A hand-held laboratory pipette has its battery in the back of its head. This door closes the bay and keeps the pack in place. Heights count from the handle's underside, depths backward from its vertical axis.

- Opening: 28 mm wide, from 99.5 to 140 high, corners of 2, with a seat 1.5 below the curved outer skin. The door lies flush with that skin.
- Lower edge: behind the sill at 99.5 is a window 10 wide, reaching down to 97.6. The sill's inner face is at depth 24.8.
- Upper edge: a notch about 8.2 wide, with its top at 142.7 high and an inner catch face at depth 50.5. A fingernail can reach it from outside.
- Pack: 25 x 40 x 8. Its outer face leans back 35° and lies at depth 35.6 at height 120. Sprung contacts push it outward; allow at most 0.5 of play.
- Opened by hand, without tools; wiped with 70% ethanol.
- 3,000 a year.

The door must open by hand and still hold a pack that its contacts push outward. It is one ABS moulding, so the catch costs no extra piece.

The skin is 1.5 mm thick, follows the handle's curve and leaves 0.15 mm of gap all round. At the bottom a tongue reaches 1.3 mm under the sill, with 0.2 mm of play, and the door swings in on it.

At the top is a spring latch. A straight arm would be short and stiff here, so the arm is folded back on itself, about 1 mm thick, which gives more length to bend in the same depth. Its barb is 1.1 mm high and catches about 0.9 mm behind the notch. A small tab lets a fingernail press it down.

The pack leans while the skin bulges. Two ribs, 1 to 1.5 mm thick and 14 mm apart, bridge the space and end 0.25 mm from the pack.

CAD program (CadQuery, mm):

```python
"""Battery door."""

import math
import cadquery as cq

DRAFT, SHUT_OFF = 0.6, 3
CATCH_PLAY = 0.2
LIP = 1.15
DOOR_T = 1.5
LEAN = 35
HANDLE_ROWS = [  # height, half width, front, back, squareness in front and behind
    (-12, 14.6, -17, 18.4, 0.75, 0.65), (0, 15.5, -17.3, 19, 0.75, 0.65), (12, 16.2, -17.5, 19.5, 0.75, 0.65),
    (25, 16.7, -17.7, 19.7, 0.75, 0.65), (38, 16.8, -17.7, 19.6, 0.75, 0.65), (50, 15.9, -17.6, 19.2, 0.75, 0.65),
    (62, 14.4, -17.5, 18.8, 0.75, 0.65), (71, 13.4, -17.5, 18.7, 0.75, 0.65), (79, 13.2, -17.6, 19.3, 0.76, 0.65),
    (85, 14.5, -17.8, 20.8, 0.8, 0.66), (91, 16.5, -18.1, 23.7, 0.85, 0.73), (98, 18.7, -13.8, 28, 0.9, 0.81),
    (107, 20.8, -7, 34.2, 0.93, 0.83), (116, 22.4, -1.8, 40.5, 0.95, 0.82), (125, 23.4, 3.5, 46.6, 0.95, 0.8),
    (134, 23.8, 9.4, 52.1, 0.95, 0.78), (142, 23.7, 15.3, 54.2, 0.95, 0.76), (149, 22.4, 20.9, 52.7, 0.95, 0.72),
    (154.5, 20.2, 25.6, 49.1, 0.95, 0.7), (158, 17, 28.7, 45.2, 0.95, 0.7), (160.4, 12, 30.7, 41, 0.9, 0.7),
    (161.3, 4, 33.8, 37.2, 0.8, 0.7)]
SEAM_KNEE, SEAM_SLOPE = 84, 0.46
FACE = cq.Plane(origin=(0, -6.5, 107), xDir=(1, 0, 0),
                normal=(0, -math.cos(math.radians(LEAN)), math.sin(math.radians(LEAN))))
BATTERY_SIZE = (25, 40, 8)
BATTERY_FLOOR = -19
BAY_Z, TONGUE_Y, LATCH_W, LATCH_Y, LATCH_Z, LATCH_BARB = (99.5, 138.4), 24.8, 8, 50.5, 142.6, 1.1
DOOR_W, DOOR_Z, DOOR_GAP = 28, (BAY_Z[0], 140), 0.15


def seam(z):
    """Where the shells meet at this height."""
    return max(0, (z - SEAM_KNEE) * SEAM_SLOPE)


def faired(rows):
    """Twice as many rows, on fair curves."""
    fine = [[p + (q - p) * t for p, q in zip(a, b)] for a, b in zip(rows, rows[1:]) for t in (0.25, 0.75)]
    return [rows[0], *([(a + 2 * b + c) / 4 for a, b, c in zip(*three)] for three in zip(fine, fine[1:], fine[2:])), rows[-1]]


def handle_section(z, half, front, back, mid, squareness):
    def quarter(y, full):
        corner = cq.Edge.makeBezier([
            cq.Vector(half, mid, z), cq.Vector(half, mid + full * (y - mid), z),
            cq.Vector(full * half, y, z), cq.Vector(0, y, z)])
        return [corner.positionAt(i / 5) for i in range(6)]

    right = quarter(back, squareness[1])[::-1] + quarter(front, squareness[0])[1:]
    points = right + [cq.Vector(-v.x, v.y, v.z) for v in right[-2:0:-1]]
    edge = cq.Edge.makeSpline(points, periodic=True, parameters=list(range(len(points) + 1)))
    return cq.Wire.assembleEdges([edge])


def handle_form(inset=0):
    """The outside of the handle, or a body that lies so far inside it."""
    rows, sections = faired(HANDLE_ROWS), []
    for i, (z, half, front, back, *squareness) in enumerate(rows):
        below, above = rows[max(i - 1, 0)], rows[min(i + 1, len(rows) - 1)]
        slopes = [(above[k] - below[k]) / (above[0] - below[0]) for k in (1, 2, 3)]
        rise = inset * math.sin(math.atan(slopes[0]))
        sizes = [v + s * rise + way * inset * math.hypot(1, s) for v, s, way in zip((half, front, back), slopes, (-1, 1, -1))]
        sections.append(handle_section(z + rise, *sizes, seam(z), squareness))
    return cq.Workplane(obj=cq.Solid.makeLoft(sections))


def behind_face(offset):
    """All that lies behind a plane parallel to the face."""
    return cq.Workplane(FACE).workplane(offset=offset).rect(200, 200).extrude(-100)


def door_tab(y, z):
    """The width of the door's tongue or latch, which narrows inward from here."""
    return cq.Workplane("XZ", origin=(0, y, z)).rect(LATCH_W, 12).extrude(13, taper=SHUT_OFF)


# they keep the battery in its bay
rib_length = 35
rib_growth = 2 * rib_length * math.tan(math.radians(DRAFT))
ribs = (
    cq.Workplane("XZ", origin=(0, 20 + rib_length, sum(BAY_Z) / 2 - 2))
    .pushPoints([(-7, 0), (7, 0)])
    .rect(0.9 + rib_growth, 28 + rib_growth)
    .extrude(rib_length, taper=DRAFT)
    .intersect(behind_face(BATTERY_FLOOR - BATTERY_SIZE[2] - 0.25))
)

tongue = (
    cq.Workplane("YZ", origin=(0, TONGUE_Y - CATCH_PLAY, DOOR_Z[0] + DOOR_GAP - 0.05))
    .polyline([(-1.3, -1.4), (0, -1.4), (0, 0), (7, 0.1), (7, 1.6), (-1.3, 1.4)])
    .close()
    .extrude(LATCH_W, both=True)
    .intersect(door_tab(TONGUE_Y + 7, DOOR_Z[0]))
)
ribs = ribs.union(tongue).intersect(handle_form(LIP - 0.1))

# folded latch with barb and thumb tab
latch = (
    cq.Workplane("YZ", origin=(0, LATCH_Y - CATCH_PLAY, LATCH_Z - 0.1))
    .polyline([(-7.3, -3.4), (2.2, -3.6), (2.2, -2.6), (-6, -2.4), (-6, -1.2), (3.3, -1.05), (3.3, -0.05),
               (0, 0), (0, LATCH_BARB), (-0.5, LATCH_BARB), (-3.2, 0), (-7.3, -0.15)])
    .close()
    .extrude(LATCH_W, both=True)
    .intersect(door_tab(LATCH_Y + 5, LATCH_Z))
)

# the door's outline, cut down to the handle's skin
door = (
    cq.Workplane("XZ", origin=(0, 65, sum(DOOR_Z) / 2))
    .rect(DOOR_W - 2 * DOOR_GAP, DOOR_Z[1] - DOOR_Z[0] - 2 * DOOR_GAP)
    .extrude(50)
    .edges("|Y")
    .fillet(2 - DOOR_GAP)
    .intersect(behind_face(BATTERY_FLOOR))
    .cut(handle_form(DOOR_T))
    .intersect(handle_form())
)

result = door.union(ribs).union(latch)
```
